Seven sensor and control leads, 3 to 6 mm thick, have to cross over a moving jack inside a mobile robot. Design what carries them. Heights are from the floor, x from the robot's middle line, y forward.

- It spans two steel bulkheads whose facing sides are at y -185 and 153.
- Leads enter through a 30 mm grommet hole in each bulkhead at x -30, height 251.
- They must turn down at about y -155 and leave through a hole in the rear bulkhead at x -30, height 182.
- Each bulkhead has two 4.5 mm holes at x -42 and -18, height 220.
- The jack's screw heads rise to 215 below it; the deck is at 273. Guides stand to the left of x -68 (-55 above height 263), a motor to the right of x 43.
- Leads may not chafe or sag. Dry, some vibration.
- 300 pieces a year.

The load is only a handful of leads, so the job is to keep them off the jack. I bend a channel from 1.5 mm 5052, which takes an inside radius of 2 without cracking.

The channel is 48 wide and 25 high, with its floor's underside at 230. That leaves 15 over the risen screw heads, and the side walls end 18 below the deck. Even seven leads of 6 would fit side by side in its 45 of inside width.

At each end a tab 40 wide turns down 20 to meet the bulkhead's holes. It carries two clinch nuts, since nobody can hold a nut in there. The walls stop 5 short of the ends, so that the tabs fold free of them. Over the tabs the tray is 337.6 long in a gap of 338, and drops in from above. The deck and the bulkheads' upper grommets go in after it, since the grommets' lips stand 2 into the gap and would catch the tabs.

A 30 mm hole in the floor at y -155 takes a grommet, through which the leads turn down.

The model, in CadQuery:

```python
"""Cable tray. A channel, with a tab turned down at each end for the bulkheads. The floor's underside, at height 230, is z = 0; x and y are from the tray's middle, which stands at x -30, y -16 in the robot."""

import cadquery as cq

BAY = (-185, 153)
GROMMET_D = 30
TRAY_X, TRAY_Z, TRAY_W, TRAY_H, TRAY_T, TRAY_DROP_Y = -30, 230, 48, 25, 1.5, -155  # it carries the leads over the jack, 15 above its screw heads when they are up
TRAY_TAB, TRAY_RELIEF, TRAY_PLAY, TRAY_SCREWS = (40, 20), 5, 0.2, [(TRAY_X + s * 12, 220) for s in (-1, 1)]
BRACKET_BEND_R = 2
CLINCH_D = 5.4


def bent_strip(width, length, height, thickness, radius):
    """A sheet bent up at both sides, its bends along y and its underside at z = 0."""
    outside = (
        cq.Workplane("XY")
        .box(width, length, height, centered=(True, True, False))
        .edges("|Y and <Z")
        .fillet(radius + thickness)
    )
    inside = (
        cq.Workplane("XY", origin=(0, 0, thickness))
        .box(width - 2 * thickness, length, height, centered=(True, True, False))
        .edges("|Y and <Z")
        .fillet(radius)
    )
    return outside.cut(inside)


TRAY_L = BAY[1] - BAY[0] - 2 * TRAY_PLAY
TRAY_NUTS = [(x - TRAY_X, z - TRAY_Z) for x, z in TRAY_SCREWS]
TRAY_DROP = (0, TRAY_DROP_Y - sum(BAY) / 2)

channel = bent_strip(TRAY_W, TRAY_L - 2 * TRAY_RELIEF, TRAY_H, TRAY_T, BRACKET_BEND_R)
tabs = (
    bent_strip(TRAY_L, TRAY_TAB[0], TRAY_TAB[1] + TRAY_T, TRAY_T, BRACKET_BEND_R)
    .rotate((0, 0, 0), (1, 0, 0), 180)
    .rotate((0, 0, 0), (0, 0, 1), 90)
    .translate((0, 0, TRAY_T))
)
grommet_hole = cq.Workplane("XY").center(*TRAY_DROP).circle(GROMMET_D / 2).extrude(TRAY_T)
nut_holes = cq.Workplane("XZ").pushPoints(TRAY_NUTS).circle(CLINCH_D / 2).extrude(TRAY_L / 2, both=True)

result = channel.union(tabs).cut(grommet_hole).cut(nut_holes)
```
